- Seals a cast cover against the flat side of a robot's forearm, against dust and splashes (IP54).
- Datum: the round nose's centre. The cover's rim is 4 mm wide, follows a 44.6 mm radius there, and runs back to a narrower tail 300 mm behind. Round the nose the cover is milled out to a radius of 41.5 mm, which leaves 3.1 mm of rim.
- On the forearm's right side a zero mark, 3 mm wide, is notched into the face at the nose's tip, in to a radius of 43.5 mm.
- Seven M4 screws: at 40, 135 and 230 mm behind the datum, each 38 mm above and below the centre line, and one on the line at 293 mm.
- Round each screw the cover touches metal on a land 7 mm across. Elsewhere the gap is 1 mm.
- The nose overhangs the last screws by 85 mm, so little force presses there.
- The covers come off for service.
- 600 a year.

The overhanging nose decides the material. Solid rubber would need more force than the cover can pass on 85 mm beyond its last screws, and would lift the nose. Closed-cell nitrile foam gives way easily and still keeps water out.

It is 1.5 mm thick in a 1 mm gap, so it is squeezed by a third. The lands set that gap, and tightening the screws harder can't crush it.

The shape is a 4 mm band under the rim, widened to 12 mm discs at the screws so that the band passes round them unbroken. Each disc has a 7.5 mm hole, a quarter of a millimetre clear of the land all round, so no foam is caught between metal faces. Round the nose the rim presses only the outer 3.1 mm of the band, and 2 mm at the zero mark, but nowhere is the seal broken.

The outline is symmetrical about the centre line, and one flat piece cut from sheet serves either side.

The part in CadQuery (millimetres):

```python
"""Side gasket, flat on z = 0. The nose's centre lies at x = 660, and the tail points toward x = 0."""

import math
import cadquery as cq


def polar(radius, angle, u=0, v=0):
    return u + radius * math.cos(math.radians(angle)), v + radius * math.sin(math.radians(angle))


def inset(outline, by):
    return [(u, v, r - by) for u, v, r in outline]


FOREARM_L = 660
FOREARM = [(378, -12, 20), (430, -1, 46), (FOREARM_L, 0, 46), (430, 1, 46), (378, 12, 20)]
COVER_WALL = 4
COVER_BOSS_R = 6
COVER_LAND_D = 7
FOAM_T = 1.5
COVER_SPOTS = [(367, 0), (430, 38), (525, 38), (620, 38), (620, -38), (525, -38), (430, -38)]
COVER = inset(FOREARM, 1.4)


def sketch(outline, plane="XY"):
    """The closed wire of an outline: arcs on its circles, and tangents between them."""
    normals = []
    for (u0, v0, r0), (u1, v1, r1) in zip(outline, outline[1:] + outline[:1]):
        normals.append(math.degrees(math.atan2(v1 - v0, u1 - u0) - math.acos((r0 - r1) / math.hypot(u1 - u0, v1 - v0))))
    u, v, r = outline[0]
    face = cq.Workplane(plane).moveTo(*polar(r, normals[-1], u, v))
    for k, (u, v, r) in enumerate(outline):
        come, go = normals[k - 1], normals[k]
        turn = (go - come) % 360
        face = face.threePointArc(polar(r, come + turn / 2, u, v), polar(r, go, u, v))
        if k < len(outline) - 1:
            u1, v1, r1 = outline[k + 1]
            face = face.lineTo(*polar(r1, go, u1, v1))
    return face.close()


outline = COVER
width = COVER_WALL
spots = COVER_SPOTS
boss_r = COVER_BOSS_R
hole = COVER_LAND_D + 0.5
thickness = FOAM_T

bosses = cq.Workplane("XY").pushPoints(spots).circle(boss_r).extrude(thickness)
holes = cq.Workplane("XY").pushPoints(spots).circle(hole / 2).extrude(thickness)

seal = (
    sketch(outline)
    .extrude(thickness)
    .cut(sketch(inset(outline, width)).extrude(thickness))
    .union(bosses)
    .cut(holes)
)

result = seal
```
